Design a double-acting piston for a 150 mm bore at 200 bar: 353 kN pushing, 253 kN pulling, with side load from a jaw linkage.

Measure from the rod's shoulder, which is 76 mm across. The rod has a 62 mm pilot, 14 mm long and carrying its own O-ring, then a thread M60x2 that ends at 48 mm. The rod's end must not strike the cylinder's base when the piston stops there. The cylinder's closed length leaves 55 mm for the piston at most.

The seal is a bought one for a housing of 150 x 129 x 8.1 to ISO 7425-1. Guide tape comes 1.5 mm thick, for grooves 15 mm wide. The piston must not work loose, and the workshop must be able to unscrew it. 400 a year.

A length of 50 mm covers the rod's end by 2 mm, so the piston meets the base first. It also holds what the side load asks for: a guide band near each end and the seal between them.

The body is 149.4 mm across and the bands sit in grooves of 147, so the tape runs on the bore and the steel stays 0.3 mm away from it. The seal groove is 129 across and 8.1 wide.

In push, the ring of piston outside the thread brings 297 kN onto the rod's shoulder, about 217 MPa, which C45 bears. In pull, oil can press on the piston's face as far in as the pilot's O-ring, at 62 mm. So 29 mm of thread takes 293 kN, more than the rod's net 253 kN: a nominal 54 MPa, which C45 bears too.

A radial M8 screw locks the thread. It lies under a guide band, so it can't come out into the bore. Two 10 mm holes in the end face take a pin spanner. Lands, grooves, pilot and thread are turned in one chucking from hollow bar, which keeps them concentric.

The model, in FreeCAD:

```python
"""Piston."""

import FreeCAD as App
import Part
from FreeCAD import Vector
import math

DRILL_POINT = 140
PISTON_D = 149.4
PISTON_L = 50
THREAD_RELIEF = 5
PISTON_SEAL, PISTON_BANDS = (129, 21, 8.1), [(147, 2.5, 15), (147, 32.5, 15)]
SPANNER_D = 10
SPANNER_DEEP = 10
PISTON_SPANNER_R = 52
ROD_PILOT_D = 62
ROD_PILOT_L = 14
ROD_THREAD = 60
LOCK_SCREW = 8
LOCK_AT = 41
LOCK_CLEAR_D = 9
LOCK_CLEAR_R = 50


def polar(r, angle):
    return r * math.cos(math.radians(angle)), r * math.sin(math.radians(angle))


def circle_of(r, count, first=0):
    return [polar(r, first + 360 / count * k) for k in range(count)]


def turned(profile):
    """The half section of a turned piece, from its corners (diameter, z)."""
    points = [Vector(d / 2, 0, z) for d, z in profile]
    return Part.Face(Part.makePolygon(points + points[:1]))


def groove(at_d, size, start=0):
    """The corners of a groove (diameter, start, width) in a face of diameter at_d, with z rising."""
    d, z, width = size
    return [(at_d, start + z), (d, start + z), (d, start + z + width), (at_d, start + z + width)]


def point_of(d):
    return d / 2 / math.tan(math.radians(DRILL_POINT / 2))


def drilled(d, depth):
    """The room of a drilled hole, from z = 0 down."""
    section = turned([(0, 0), (d, 0), (d, -depth), (0, -depth - point_of(d))])
    return section.revolve(Vector(0, 0, 0), Vector(0, 0, 1), 360)


def sleeve(outside, inside):
    return turned(outside + inside[::-1]).revolve(Vector(0, 0, 0), Vector(0, 0, 1), 360)


PISTON_GROOVES = [PISTON_BANDS[0], PISTON_SEAL, PISTON_BANDS[1]]
PISTON = ([(PISTON_D - 2, 0), (PISTON_D, 1), *(corner for size in PISTON_GROOVES for corner in groove(PISTON_D, size)), (PISTON_D, PISTON_L - 1), (PISTON_D - 2, PISTON_L)],
          [(ROD_PILOT_D + 1.5, 0), (ROD_PILOT_D, 2), (ROD_PILOT_D, ROD_PILOT_L + THREAD_RELIEF), (ROD_THREAD, ROD_PILOT_L + THREAD_RELIEF), (ROD_THREAD, PISTON_L)])
PISTON_SPANNER = circle_of(PISTON_SPANNER_R, 2, 90)

piston = sleeve(*PISTON)
for x, y in PISTON_SPANNER:
    piston = piston.cut(drilled(SPANNER_D, SPANNER_DEEP).translated(Vector(x, y, PISTON_L)))

# the lock screw lies under a guide band
lock = Vector(PISTON_D / 2, 0, LOCK_AT)
clearance = drilled(LOCK_CLEAR_D, PISTON_D / 2 - LOCK_CLEAR_R)
clearance = clearance.rotated(Vector(0, 0, 0), Vector(0, 1, 0), 90).translated(lock)
piston = piston.cut(clearance)
piston = piston.cut(Part.makeCylinder(LOCK_SCREW / 2, PISTON_D / 2, lock, Vector(-1, 0, 0)))

result = piston
Part.show(result)
```
